Background: in a hobby servo, this wheel takes the drive from a small pinion and passes it to a larger steel pinion on its own axis.

- It is held on that steel pinion by 12 tooth tips turned to 6.06 mm diameter, 2.3 mm long, above a shoulder. It must not slip at 0.325 N m.
- A bush face lies 2.55 mm above the shoulder; at least 0.2 mm must stay free.
- Driving pinion: 10 teeth, module 0.4, 20°, shift +0.4, thinned by 0.015 mm, 9.0 mm away. Its teeth run from 0.4 mm below the shoulder to 2.3 mm above it.
- Total backlash: 0.03 mm.
- On the other side, 11.0 mm away, turns a hub of 7 mm diameter.
- Greased; 100,000 a year.

Centres of 9.0 mm at module 0.4 make 45 teeth in the pair, so the wheel has 35. A shift of −0.4 balances the pinion's and keeps the centres. The wheel is then 14.48 mm across its tips and clears the hub by 0.26 mm.

The rim force at stall is 0.325 N m / 7 mm, about 46 N. On a 2.3 mm face that is 50 MPa, times a form factor of about 3.5: near 175 MPa. Drawn brass stands that, and it is soft enough for the steel tips to cut their own seat. The bore is therefore plain, 6.0 mm, with a 0.1 mm lead-in on one side.

The full 2.3 mm of the seat is used, which leaves 0.25 mm under the bush. The blank is a flat ring, turned from bar and then hobbed. The teeth are thinned by 0.015 mm, the other half of the backlash.

The part in CadQuery (millimetres):

```python
"""Third wheel, drawn upside down: z = 0 is the face toward the bush; the face with the bore's lead-in, on top here, goes against the pinion's shoulder."""

import math
import cadquery as cq

STAGE_3 = (0.4, 10, 35, 0.03)
PRESSURE_ANGLE, SHIFT, PINION_THINNING = 20, 0.4, 0.015  # the rest of the backlash comes off the wheel's teeth
EDGE = 0.1  # broken edge of small turned pieces
THIRD_FACE = 2.3
THIRD_BORE = 6


def tan(degrees):
    return math.tan(math.radians(degrees))


def cos(degrees):
    return math.cos(math.radians(degrees))


def tip_radius(module, teeth, shift, *_):
    return module * (teeth / 2 + 1 + shift)


def tooth_gap(module, teeth, shift, backlash, angle=PRESSURE_ANGLE):
    """The room between two involute teeth, centred on x and open past the tips."""
    pitch = module * teeth / 2
    base, root, tip = pitch * cos(angle), pitch + module * (shift - 1.25), tip_radius(module, teeth, shift) + 0.02

    def flank(r, side):
        lean = math.acos(min(base / r, 1))
        tooth = (module * (math.pi / 2 + 2 * shift * tan(angle)) - backlash) / (2 * pitch) + tan(angle) - math.radians(angle) - math.tan(lean) + lean
        return r * math.cos(math.pi / teeth - tooth), side * r * math.sin(math.pi / teeth - tooth)

    # the base circle lies outside the root, so each flank starts with a straight line
    radii = [base + (tip - base) * (k / 4) ** 1.5 for k in range(5)]
    return (
        cq.Workplane("XY")
        .moveTo(*flank(root, -1))
        .lineTo(*flank(base, -1))
        .spline([flank(r, -1) for r in radii[1:]], includeCurrent=True)
        .threePointArc((tip, 0), flank(tip, 1))
        .spline([flank(r, 1) for r in radii[-2::-1]], includeCurrent=True)
        .lineTo(*flank(root, 1))
        .threePointArc((root, 0), flank(root, -1))
        .close()
    )


def tooth_gaps(face, module, teeth, shift, backlash):
    """What the hob takes out over the face width; a tooth stands on x."""
    gap = tooth_gap(module, teeth, shift, backlash).extrude(face).val()
    return (
        cq.Workplane("XY")
        .polarArray(0, half_tooth(teeth), 360, teeth)
        .eachpoint(lambda place: gap.moved(place))
    )


def half_tooth(teeth):
    return 180 / teeth


def wheel_of(stage):
    return stage[0], stage[2], -SHIFT, round(stage[3] - PINION_THINNING, 3)


def wheel_blank(stage, bore, face):
    """A turned disc; its through bore has a lead-in at its top."""
    return (
        cq.Workplane("XY")
        .circle(tip_radius(*wheel_of(stage)))
        .circle(bore / 2)
        .extrude(face)
        .faces(">Z")
        .edges(cq.selectors.RadiusNthSelector(0))
        .chamfer(EDGE)
    )


result = wheel_blank(STAGE_3, THIRD_BORE, THIRD_FACE).cut(tooth_gaps(THIRD_FACE, *wheel_of(STAGE_3)))
```
